A 310 g toy elephant for indoor floors has a body in two halves; this is the right one, a rounded torso with haunch. Datum: floor z 0, middle plane y 0, right positive, x rearward; mm.

- Left half: a lip 0.7 thick, 1.2 high, 0.8 inside the skin; 4.8 tube posts with 1.9 pilots at (x, z) (-53.6, 26.3), (38, 46.5), (54, 46), (72, 16), ending at y -9, -20, -16, -9. Screws enter from the right.
- Foreleg: 5.4 posts at (-24, 27), (-34, 16), ending at y 42.5, 40.6.
- Lamp lens, from inside: flange at y 38.7, screws at (-13.6, 17.7), (31, 17.7). Its outline: bar 37.5 x 10.4 about (8.7, 17.7), circles of radius 8.8 about (4.3, 23.2) and 7.8 about (16.5, 24.4).
- Floor plate: screws from below at (x, y) (-21, 35.6), (54, 50.4), seats at z 8.3.
- Head: neck groove, radius 32.85, round (-18.5, 0, 43.5), leaning 16° forward; at its back a key 4 wide, out to radius 34.8.
- Collar: lies on the body round the neck, on the same axis. At its back a key 4 wide reaches 1.5 down, at radius 35.3 to 37.8; at its front a lens 21 across, its middle 5 up the axis, stands forward from 43.3 before the axis.
- 200,000 a year.

The shell has to join six neighbours and still look smooth. At 200,000 a year it is moulded in ABS, 1.6 mm thick with 0.6° of draft, and drawn straight off the middle plane.

The left half's posts end up to 20 mm beyond that plane. Four long wells therefore reach across to them and fit 2 mm over their ends, which locates the halves. Each well has a 1.6 mm floor for the screw's head. Along much of the seam, a rebate takes the left lip with 0.1 mm of play, so the skins cannot slip past each other.

The leg's posts enter 5.6 mm sockets and are screwed from inside, so no head shows. The lens looks out through an opening 0.15 mm larger than its outline and rests on two posts at y 38.7. Two lugs take the floor plate's screws, in upright holes made by slides. The neck opening, 33 mm in radius, leaves 0.15 mm in the head's groove. The collar lies on the deck round it. A slot at the back, 2.2 mm in each half, takes the keys of head and collar, and a notch in the chest clears the collar's lens by 0.3 mm.

The model, in build123d:

```python
"""Right body shell."""

import math
from functools import cache
from build123d import *

LEFT, RIGHT = -1, 1
WALL = 1.6  # skin of the shells
DRAFT = 0.6  # degrees
GAP = 0.3  # seam between mouldings
LEAD_IN = 0.4  # chamfer on what enters and on what it enters
BODY = [(-57.5, 3, 73, 3, 45, 1, 0.12), (-62.5, 10.5, 79, 13, 48.5, 1.5, 0.18), (-63, 21.5, 83, 34, 48, 1, 0.22),
        (-60, 28.5, 70, 53.5, 45, -2, 0.18), (-57.5, 32, 40, 54, 43.5, -1, 0.04), (-55.5, 36.5, 14, 56.5, 37.5, 0, 0)]
HAUNCH = [(23, 2.5, 66, 2.5, 43, -3, 0.3), (22.5, 9, 71.5, 9, 44.5, -2, 0.32), (28.5, 16, 73, 17, 40.5, 0, 0.28),
          (27, 26.5, 77.5, 29.5, 42.5, -0.5, 0.18), (28, 38, 74.5, 43, 38, 0, 0.14), (41, 45, 63.5, 49, 22, 0, 0)]
HAUNCH_Y = 16
HAUNCH_BLEND = 2.5
SINK = 0.6  # a skin starts this far behind its parting, which gives it draft there
BELLY_Z = 4.5
CHEST_CUT = ((-46, BELLY_Z), (-61, 6.8))  # the chest's edge rises over the drum that holds the front wheels
NECK_LEAN = 16
NECK = Plane((-18.5, 0, 43.5), x_dir=(math.cos(math.radians(NECK_LEAN)), 0, math.sin(math.radians(NECK_LEAN))),
             z_dir=(-math.sin(math.radians(NECK_LEAN)), 0, math.cos(math.radians(NECK_LEAN))))
NECK_R = 33
NECK_KEY = 4
COLLAR_R = 42
COLLAR_KEY = (35.3, 37.8, 4)
LENS_D = 21
LENS_UP = 5
CLOUD_LOBES = [(4.3, 23.2, 8.8, 4.8), (16.5, 24.4, 7.8, 4.4)]  # x, z, radius, bulge
CLOUD_FOOT = (8.7, 17.7, 37.5, 10.4, 3.6)  # x, z, length, height, bulge
CLOUD_SEAT = 38.7
CLOUD_SCREWS = [(-13.6, 17.7), (31, 17.7)]
PILOT_D = 1.9
CLEAR_D = 2.5
POST_D = 4.8
WELL_D = 4.8
POST_FLOOR, POST_SOCKET = 1.6, 2  # of a well, and the depth to which it fits over its post
STOUT_D = 5.4  # the leg's posts
SUNK = 2.2  # the heads of the screws in the belly lie in wells
BODY_POSTS = [(-53.6, 26.3, 9), (38, 46.5, 20), (54, 46, 16), (72, 16, 9)]
LEG_SCREWS = [(-24, 27, 42.5), (-34, 16, 40.6)]  # x, z, y of the seat
BASE_SCREWS = [(-21, 35.6), (54, 50.4)]  # x, y on each side
BODY_SEAMS = [(45, 25, -32, 121), (-40, 16, 158, 203)]
LAP, LAP_H, LAP_PLAY = 0.8, 1.2, 0.1  # how far the lip's face lies from the wall's inside, its height and its play
BASE_TOP = BELLY_Z + WALL


def sin(degrees):
    return math.sin(math.radians(degrees))


def cos(degrees):
    return math.cos(math.radians(degrees))


def tan(degrees):
    return math.tan(math.radians(degrees))


def side_plane(y=0.0):
    """A sketch plane in the side view (x, z); it looks and extrudes toward -y."""
    return Plane.XZ.offset(-y)


def pin(at, way, d, length, draft=DRAFT, lead=0.0):
    """A round post or core pin, d across where it starts, that grows by its draft along the way.
    A lead widens a hole's mouth there or, if negative, points a post's tip."""
    plane, r, end = Plane(at, z_dir=way), d / 2, d / 2 + length * tan(draft)
    if lead:
        return turned([(0, 0), (r + lead, 0), (r, abs(lead)), (end, length), (0, length)], plane)
    return Solid.make_cone(r, end, length, plane) if draft else Solid.make_cylinder(r, length, plane)


def pilot(at, way, depth):
    """The cored hole in which a tapping screw cuts its thread."""
    return pin(at, way, PILOT_D, depth, -DRAFT, 0.25)


def turned(outline, plane=Plane.XY):
    """An outline of (radius, height) revolved about the plane's normal, with its seam on the +y side."""
    face = Face(Wire.make_polygon([(0, r, h) for r, h in outline]))
    return plane * Solid.revolve(face, 360, Axis.Z)


def slab(x0, x1, y0, y1, z0, z1):
    return Solid.make_box(x1 - x0, y1 - y0, z1 - z0, Plane((x0, y0, z0)))


def left_of(y=0.0):
    return slab(-200, 200, y - 200, y, -50, 250)


def above(z, y=0.0, way=LEFT):
    """All above a height, on a plane that rises by the draft from the parting at y toward that side."""
    return Pos(0, y, z) * Rot(way * DRAFT, 0, 0) * slab(-200, 200, -150, 150, 0, 200)


def handed(part, side, about=Plane.XZ):
    return part if side == LEFT else part.mirror(about)


def skin(rows, inset=0.0, ends="or", y=0.0, bulge=1.0):
    """Half of a smooth body, lofted through the rows' sections from the plane at y toward -y.
    ends: "o" open or "r" round, for the first and the last row. inset: how far inside the skin it lies."""
    over = lambda r: (r[2], r[3], r[0], r[1], -r[4], -r[5], r[6])
    onward = lambda a, b: tuple(2 * p - q for p, q in zip(a, b))
    first = [over(rows[1]), over(rows[0])] if ends[0] == "r" else [onward(rows[0], rows[1])]
    last = [over(rows[-1]), over(rows[-2])] if ends[1] == "r" else [onward(rows[-1], rows[-2])]
    steer = [*first, *rows, *last]
    start, stop = (1.515 if ends[0] == "r" else 1), len(steer) - (2.515 if ends[1] == "r" else 2)

    def point(u, angle):
        k = min(max(int(u), 1), len(steer) - 3)
        t = u - k
        weights = ((1 - t) ** 3, 3 * t**3 - 6 * t * t + 4, 1 + 3 * (t + t * t - t**3), t**3)
        xa, za, xb, zb, wide, crown, full = (sum(w * r[i] for w, r in zip(weights, steer[k - 1:])) / 6 for i in range(7))
        c, s = cos(angle), sin(angle)
        along = (1 - c * (1 + full * s * s)) / 2 + crown / math.hypot(xb - xa, zb - za) * s * s
        return Vector(xa + (xb - xa) * along, y + SINK - bulge * wide * s * (1 + full * c * c), za + (zb - za) * along)

    def heading(u, angle):
        return (point(u + 0.002, angle) - point(u - 0.002, angle)).normalized()

    def normal(u, angle):
        return heading(u, angle).cross(point(u, angle + 0.2) - point(u, angle - 0.2)).normalized()

    inward = inset * math.copysign(1, normal((start + stop) / 2, 90).Y)
    count, angles, sections = round(4 * (stop - start)), range(0, 181, 10), []
    for k in range(count + 1):
        u = start + (stop - start) * k / count
        points = [point(u, a) + normal(u, a) * inward for a in angles]
        for p in (points[0], points[-1]):
            p.Y = y + SINK
        if k in (0, count):  # the end sections are flat; a room runs a little past an open end
            across = (points[-1] - points[0]).cross(Vector(0, 1, 0)).normalized()
            if ends[k > 0] == "o":
                across = (point(u, 180) - point(u, 0)).cross(Vector(0, 1, 0)).normalized()
                level = point(u, 0) + heading(u, 90) * (max(inset, 0) / 4 * (1 if k else -1))
                points = [p - heading(u, a) * ((p - level).dot(across) / heading(u, a).dot(across)) for p, a in zip(points, angles)]
            else:
                points = [p - across * (p - points[0]).dot(across) for p in points]
        curve = Edge.make_spline(points, parameters=list(range(len(points))))
        sections.append(Wire([curve, Edge.make_line(points[-1], points[0])]))
    return Solid.make_loft(sections)


def blend(a, b, radius):
    """Two skins as one, with the crease between them rounded."""
    both = a.fuse(b)
    return both.fillet(radius, [new_edges(a, b, combined=both).sort_by(SortBy.LENGTH)[-1]])


def hit(form, start, way):
    """Where a ray from inside leaves a form, and the form's normal there."""
    hits = [h for h in form.find_intersection_points(Axis(start, way)) if (h[0] - Vector(start)).dot(Vector(way)) > 0]
    return min(hits, key=lambda h: (h[0] - Vector(start)).length) if hits else None


def seam_laps(form, stretches, side, grow=0.0):
    """Along the rim of a left-handed shell: the left one's lips, or the right one's rebates for them."""
    inner, outer, play = WALL - 0.1, WALL - LAP, LAP_PLAY + grow
    outline, more = (([(outer, 0), (inner, 0), (inner, LAP_H), (outer + 0.3, LAP_H), (outer, LAP_H - 0.4)], 0) if side == LEFT else
                     ([(outer - play, 0.3), (inner + 0.7, 0.3), (inner + 0.7, -LAP_H - play), (outer - play, -LAP_H - play)], 1 + grow))
    laps = []
    for x, z, first, last in stretches:
        angles = [first - more + (last - first + 2 * more) * k / 32 for k in range(33)]
        path = Edge.make_spline([hit(form, (x, 0, z), (cos(a), 0, sin(a)))[0] for a in angles])
        inward = (path % 0).cross(Vector(0, 1, 0))
        laps.append(Solid.sweep(Face(Wire.make_polygon([path @ 0 + inward * u + Vector(0, y, 0) for u, y in outline])), path))
    return laps


def screw_posts(places, side):
    """The posts that join two shells, left-handed: (what is added, what is cored out).
    The left shell has tubes for the screws; the right one has wells, whose ends fit over the tubes."""
    out, into = (0, -1, 0), (0, 1, 0)
    if side == LEFT:
        return [pin((x, -end, z), out, POST_D, 30, lead=-LEAD_IN) - pilot((x, -end, z), out, 30) for x, z, end in places], []
    return ([pin((x, end + POST_SOCKET, z), out, POST_D + 2.4, 75) for x, z, end in places],
            [hole for x, z, end in places for hole in (pin((x, end - POST_FLOOR, z), out, WELL_D, 75), pin((x, end, z), out, CLEAR_D, 2, 0),
                                                       pin((x, end + POST_SOCKET, z), out, POST_D + 0.2, POST_SOCKET, 0, 0.3))])


def within(solids, form, parting=0.0):
    """The solids as far as they lie inside a left-hand form or stand past its parting."""
    room = form.fuse(slab(-200, 200, parting, parting + 30, -50, 250))
    return [piece for solid in solids for piece in (solid & room).solids()]


def over_deck(depth=0.0):
    """All above the body's deck, on which the collar lies, or above a plane that much lower."""
    return NECK * (above(-0.05 - depth, way=RIGHT) & slab(-60, 60, -60, 60, -10, 30))


@cache
def torso_form(inset=0.0):
    return skin(BODY, inset, "oo")


@cache
def body_form(inset=0.0):
    """Torso and haunch as one left half, cut off under the collar."""
    torso, haunch = torso_form(inset), skin(HAUNCH, inset, "or", -HAUNCH_Y)
    return (torso.fuse(haunch) if inset else blend(torso, haunch, HAUNCH_BLEND)).cut(over_deck(inset))


def cloud_outline(grow=0.0):
    with BuildSketch() as outline:
        for x, z, r, _ in CLOUD_LOBES:
            with Locations((x, z)):
                Circle(r + grow)
        x, z, length, height, _ = CLOUD_FOOT
        with Locations((x, z)):
            SlotOverall(length + 2 * grow, height + 2 * grow)
    return outline.face()


def lens_plane(out=0.0):
    """Across the collar's front, looking forward."""
    return Plane(NECK.from_local_coords((-out, 0, LENS_UP)), x_dir=(0, -1, 0), z_dir=-NECK.x_dir)


def lens_notch():
    """In the chest, for the collar lens and its leads."""
    return lens_plane(COLLAR_R - 5) * Solid.make_cylinder(LENS_D / 2 + GAP, 15)


def base_pilots():
    return [pilot((x, -y, BASE_TOP + SUNK - 1), (0, 0, 1), 8.5) for x, y in BASE_SCREWS]


def base_lugs():
    """The blocks in which the base's screws hold."""
    lugs = []
    for x, y in BASE_SCREWS:
        with BuildSketch(Plane.XY.offset(BASE_TOP + SUNK)) as plan:
            with BuildLine():
                half = 2.2
                Polyline((x - half, -y), (x - half - 0.2, -y - 15), (x + half + 0.2, -y - 15), (x + half, -y))
                ThreePointArc((x + half, -y), (x, half - y), (x - half, -y))
            make_face()
        lugs.append(Solid.extrude(plan.sketch.face(), (0, 0, 9)) - above(BASE_TOP + SUNK + 6.5, -y))
    return lugs


@cache
def body_blank():
    """What both body shells share, left-handed."""
    (x0, z0), (x1, z1) = CHEST_CUT
    chest_cut = Pos(x0, 0, z0 - 0.3) * Rot(-DRAFT, 0, 0) * Rot(0, math.degrees(math.atan2(z1 - z0, x0 - x1)), 0) * slab(-30, 10, -60, 5, -10, 0)
    out, into = (0, -1, 0), (0, 1, 0)
    with BuildPart() as shell:
        add(body_form())
        add(left_of(), mode=Mode.INTERSECT)
        add(above(BELLY_Z - 0.4), mode=Mode.INTERSECT)
        add(chest_cut, mode=Mode.SUBTRACT)
        add(body_form(WALL), mode=Mode.SUBTRACT)
        add(turned([(0, -4), (NECK_R, -4), (NECK_R, 4), (0, 4)], NECK), mode=Mode.SUBTRACT)
        add(NECK * slab(NECK_R - 1, COLLAR_KEY[1] + 0.2, -NECK_KEY / 2 - 0.2, 1, -3, 3), mode=Mode.SUBTRACT)  # for the keys of head and collar
        add(lens_notch(), mode=Mode.SUBTRACT)
        # seats for the leg, posts for the cloud lens and lugs for the base
        seats = [pin((x, WALL + 0.2 - y, z), out, STOUT_D + 3, 8) for x, z, y in LEG_SCREWS]
        seats += [pin((x, -CLOUD_SEAT, z), out, POST_D, 20) for x, z in CLOUD_SCREWS]
        add(within(seats + base_lugs(), body_form(WALL / 2)))
        for x, z, y in LEG_SCREWS:
            add([pin((x, -y, z), out, STOUT_D + 0.2, 6), pin((x, -y - 1, z), into, CLEAR_D, 5, 0), pin((x, WALL + 0.2 - y, z), into, WELL_D, 3)], mode=Mode.SUBTRACT)
        add([pilot((x, -CLOUD_SEAT, z), out, 6.3) for x, z in CLOUD_SCREWS], mode=Mode.SUBTRACT)
        add(base_pilots(), mode=Mode.SUBTRACT)
        add(Solid.extrude(side_plane(-CLOUD_SEAT - 2) * cloud_outline(0.15), (0, -12, 0)), mode=Mode.SUBTRACT)
    return shell.part


side = RIGHT

posts, holes = screw_posts(BODY_POSTS, side)
with BuildPart() as shell:
    add(body_blank())
    add(within(posts, body_form(WALL / 2)))
    add(seam_laps(body_form(), BODY_SEAMS, side), mode=Mode.ADD if side == LEFT else Mode.SUBTRACT)
    for hole in holes:
        add(hole, mode=Mode.SUBTRACT)

result = handed(shell.part, side)
```
